Glass apparatus clamps onto this flange at the top of a high-vacuum pump. Depths are from its seal face.
- Top: KF50 to ISO 2861, which means 75 mm outside, a 3 mm rim, a 15° tapered back and a 52.2 mm bore for the centring ring.
- Bottom: meets a stainless tube, 57 mm outside and 54 mm bore, at a depth of 11.5 mm.
- A sprung ring of 1.6 mm wire, 54.6 mm across when seated, must catch inside with its top at 6.5 mm. It pushes upward with a few newtons and is taken out through the bore by hand.
- Nozzles 51.6 mm across are lifted out through it.
- 100 N downward from the apparatus, 1 bar from outside.
- Silicone oil vapour and traces of solvent; no trapped gas.

The clamp fixes the outside, so the work is in the bore and the neck. I turn the piece from 304 bar, to match the tube it is welded to.

The 52.2 mm bore runs down 6.5 mm and then opens to 54.6 mm. That leaves a 1.2 mm step all round for the wire ring to catch under, while the nozzles still pass with 0.3 mm to spare on each side. The wider bore runs out through the bottom, so it leaves no groove to hold oil, only a 0.3 mm edge at the tube.

Below the taper a neck of 57 mm continues to 11.5 mm. It moves the butt weld about 6 mm away from the clamp's taper and 5 mm below the ring's seat. Its wall is 1.2 mm, enough for the weld to fuse right through. Welding can pull the seal face out of flat, so that face is ground afterwards.

CAD program (build123d, mm):

```python
"""Inlet flange. Its neck takes the butt weld clear of the clamp and of the clip's seat."""

from math import radians, tan
from build123d import *

DOWN = (Align.CENTER, Align.CENTER, Align.MAX)
KF_RIM = 3
KF_TAPER = tan(radians(15))
INLET_D = 75
INLET_BORE = 52.2
INLET_STEP = 6.5
INLET_L, CLIP_SEAT_D = 11.5, 54.6
SHELL_D = 57


def kf_back(outside, d):
    """Height of a KF flange's tapered back at diameter d, from its seal face."""
    return -KF_RIM - (outside - d) / 2 * KF_TAPER


def lathe_part(half_section):
    """A solid of revolution about z from its (radius, height) corners."""
    with BuildPart() as part:
        with BuildSketch(Plane.XZ):
            with BuildLine():
                Polyline(half_section, close=True)
            make_face()
        revolve(axis=Axis.Z)
    return part.part


INLET_OUTSIDE = [(SHELL_D / 2, -INLET_L), (SHELL_D / 2, kf_back(INLET_D, SHELL_D)), (INLET_D / 2, -KF_RIM), (INLET_D / 2, 0)]

with BuildPart() as part:
    add(lathe_part([(0, -INLET_L), *INLET_OUTSIDE, (0, 0)]))
    Hole(INLET_BORE / 2)  # takes the lip of the KF50 centring ring
    with Locations((0, 0, -INLET_STEP)):
        Cylinder(CLIP_SEAT_D / 2, INLET_L, align=DOWN, mode=Mode.SUBTRACT)

result = part.part
```
